A drawer with dust and water slides into the back of a floor robot. One finger should release it and draw it out; pushed home, it must lock by itself. This is the sliding latch in the drawer's rear. Heights are from the floor, depths behind the robot's middle.

- It moves up and down, without grease, in an ABS pocket 36.8 mm wide, with its front wall at 146.8 mm and 1.5 mm corner radii. The rear wall's inner face is at about 161.4 mm.
- A window in that wall, 31 mm wide, starts at a height of 40.4 mm. The drawer's rear face is at 164 mm.
- A cover at 64.5 mm limits the rise. Its slot is 12.8 mm wide, from 149.9 to 154 mm.
- The shell's fixed catch has its front face at 153.85 mm and its lower edge at 67 mm.
- A compression spring, 5 mm inside, stands on a seat at 28 mm height, centred at 153.7 mm, and pushes up with about 3 N at a length of 16 mm.
- A tug on the locked drawer: 40 N. 60,000 a year.

The latch slides in an ABS pocket without grease, so it is moulded in acetal.

The body is 30 mm wide and passes the window. Flanges 36 mm wide at top and bottom run in the pocket behind the wall and keep the latch in. Their corners are rounded to 1.5 mm, like the pocket's.

At rest the body spans 44 to 64.4 mm. It can sink 3.6 mm to the window's edge.

A catch 12 mm wide rises through the cover to 69.6 mm, 2.6 mm above the fixed catch's lower edge, so the stroke frees it with 1 mm to spare. Its front is a ramp that pushes the latch down as the drawer goes in; its rear is square. A 40 N tug at 3.9 mm above the root, on a section 12 x 3.6 mm, gives 6 MPa.

The body is hollow toward the rear as a finger pocket. A lip 18 mm wide and 3 mm high stands at its lower edge: press down, hook the finger behind it and pull. A 4 mm peg below centres the spring.

The part in build123d (millimetres):

```python
"""Latch."""

from build123d import *

DRAFT = 0.6
BLADE_DRAFT = 3
TANK_R = 1.5
LATCH_X = 15
LATCH_Y = (147.2, 153.7, 163.2)
LATCH_Z = (44, 64.4)
LATCH_LIP = (9, 3)  # half width and height of the lip that the finger draws the bin by


def rise(sketch, z0, z1, draft=DRAFT):
    """A flat sketch extruded from z0 up or down to z1, narrowing by its draft."""
    solid = Solid.extrude(sketch.face().moved(Pos(0, 0, z0)), (0, 0, z1 - z0))
    walls = [f for f in solid.faces() if abs(f.normal_at().Z) < 0.01]
    return solid.draft(walls, Plane((0, 0, z0), z_dir=(0, 0, z1 - z0)), draft) if draft else solid


def polygon(points, r=0):
    with BuildSketch() as sketch:
        Polygon(*points, align=None)
        if r:
            fillet(sketch.vertices(), r)
    return sketch.sketch


def slab(x0, x1, y0, y1, z0, z1, draft=DRAFT, r=0):
    """A rib, pad or pocket that starts on z0."""
    (x0, x1), (y0, y1) = sorted((x0, x1)), sorted((y0, y1))
    return rise(polygon([(x0, y0), (x1, y0), (x1, y1), (x0, y1)], r), z0, z1, draft)


def rod(x, y, d, z0, z1):
    return Solid.make_cylinder(d / 2, abs(z1 - z0), Plane((x, y, min(z0, z1))))


def along_x(solid):
    """What was drawn with x, y, z for y, z, x."""
    return solid.moved(Plane.YZ.location)


def along_y(solid):
    """What was drawn with x, y, z for x, z, -y."""
    return solid.moved(Plane.XZ.location)


def cut(tools):
    add(tools, mode=Mode.SUBTRACT)


def sharp_corners(part):
    """Each edge at which two faces meet at 45 degrees or more, and whether it is hollow."""
    sides = {}
    for face in part.faces():
        for edge in face.edges():
            sides.setdefault(edge, []).append((edge, face.normal_at(edge @ 0.5)))
    turns = [(pair[0][0], pair[0][1].cross(pair[-1][1]).dot(pair[0][0] % 0.5)) for pair in sides.values()]
    return [(edge, turn < 0) for edge, turn in turns if abs(turn) > 0.7]


def upright_corners(part):
    return ShapeList(edge for edge, _ in sharp_corners(part) if abs((edge % 0.5).Z) > 0.9)


def behind_lip():
    """The room between the latch's lip and the window through which the mould forms it."""
    (half, height), floor = LATCH_LIP, LATCH_Z[0] + 2
    room = lambda more, draft: slab(-half - more, half + more, floor - 0.1, floor + height + more, 2 - LATCH_Y[2], 1 - LATCH_Y[0], -draft)
    return along_y(room(0, BLADE_DRAFT) & room(2, DRAFT))


(front, catch, rear), (low, top) = LATCH_Y, LATCH_Z
ways = lambda x, z0, z1, y1: [along_y(slab(-x, x, z0, z1, -catch, -y)) for y in (front, y1)]
with BuildPart() as latch:
    add(ways(LATCH_X, low, top, rear) + ways(LATCH_X + 3, low, low + 2, rear - 2.3) + ways(LATCH_X + 3, top - 2, top, rear - 2.3))
    fillet([edge for edge in upright_corners(latch.part) if abs(edge.center().X) > LATCH_X + 2], TANK_R)  # its guides run in the round corners of the bin's pocket
    cut(along_y(slab(-LATCH_X + 2, LATCH_X - 2, low + 2, top - 2, -rear, -front - 2, DRAFT, 2)))
    add(along_y(slab(-LATCH_LIP[0], LATCH_LIP[0], low + 1, low + 2 + LATCH_LIP[1], 2 - rear, -rear)))
    cut(behind_lip())
    add(along_x(rise(polygon([(catch - 3.6, top - 1), (catch, top - 1), (catch, top + 5.2), (catch - 0.8, top + 5.2), (catch - 3.6, top + 2.2)]), -6, 6, 0)))
    add(rod(0, catch, 4, low - 2, low + 1))

result = latch.part
```
